This panel closes one long side of a gripper's housing, where the cables plug in.

- Datum: middle of the side, at the housing's lowest edge; y along the side, z up.
- Neighbouring covers begin at y ±204.2. The housing is 190 mm high.
- M3 threads at y -195, -98, 0, 98 and 195, at z 22 and 185.
- A plate behind the lower edge must be hidden up to y -92; beyond that nothing hangs below z 16.
- Three sockets on their own bracket at y 150: flanges of 40 mm at z 145, and 20 mm at z 105 and 78. They end 2 mm outside the frame's face. The panel must come off and leave the sockets in place.
- Two M6 threads for a cable clamp at y 35 and 65, z 184.
- No load but knocks; dry hall.
- 60 a year.

Nothing loads this panel, so it can be a flat sheet: 1.5 mm 5052, cut by laser in one go and painted. With ten M3 screws no more than 98 mm apart along each row, it needs no folded edge.

It is 407.6 mm long, which leaves a 0.4 mm seam at each neighbour. The lower edge steps up 16 mm at y -92, so that the skirt hides the plate where there is one and ends where there is none.

One window, 46 x 104 mm, clears all three sockets. It leaves 3 mm beside and above the large flange and 4 mm below the lowest one, so the panel lifts straight off over them. Three separate round holes would need closer alignment with the bracket. Two 6.6 mm holes let the cable clamp's screws through to the frame, so the sheet carries none of the cables' pull.

CAD program (OpenSCAD, mm):

```openscad
// Socket cover, drawn flat: x runs along the side and y up it (the brief's y and z); z points out of the housing.

$fn = 96;

CLEAR_3 = 3.4;
CLEAR_6 = 6.6;
TOP = 795.5;  // the top plate's upper face; other heights hang from it
HEIGHT = 190;
COVER_T = 1.5;
COVER_SEAM = 204;
SEAM_GAP = 0.4;
PLATE_T = 12;
DECK_Z = TOP - 174;
SKIRT_Z = TOP - HEIGHT;
SIDE_SCREWS = [-195, -98, 0, 98, 195];
ROW_TOP = TOP - 5;
ROW_DECK = DECK_Z + 6;
SIDE_STEP = 92;
DRESS_HOLES = [35, 65];  // M6 for the clamp of the robot's dress pack, between the wrist and the sockets
DRESS_Z = TOP - PLATE_T / 2;
PANEL_Y = 150;
SOCKET_WINDOW = [46, TOP - 126, TOP - 22];  // in the cover: width, from, to

module rounded_rectangle(size, r) {
    offset(r = r)
        square([size[0] - 2 * r, size[1] - 2 * r], center = true);
}

// Seen from outside, with the skirt at its left end.
module side_cover_sketch() {
    end = COVER_SEAM - SEAM_GAP / 2;
    difference() {
        polygon([
            [-end, 0],
            [-SIDE_STEP, 0],
            [-SIDE_STEP, DECK_Z - SKIRT_Z],
            [end, DECK_Z - SKIRT_Z],
            [end, HEIGHT],
            [-end, HEIGHT]
        ]);
        for (x = SIDE_SCREWS, z = [ROW_TOP, ROW_DECK])
            translate([x, z - SKIRT_Z])
                circle(d = CLEAR_3);
    }
}

// window for the sockets and holes for the dress pack's clamp
module openings() {
    wide = SOCKET_WINDOW[0];
    low = SOCKET_WINDOW[1];
    high = SOCKET_WINDOW[2];
    translate([PANEL_Y, (low + high) / 2 - SKIRT_Z])
        rounded_rectangle([wide, high - low], 6);
    for (y = DRESS_HOLES)
        translate([y, DRESS_Z - SKIRT_Z])
            circle(d = CLEAR_6);
}

module cover() {
    linear_extrude(height = COVER_T)
        difference() {
            side_cover_sketch();
            openings();
        }
}

cover();
```
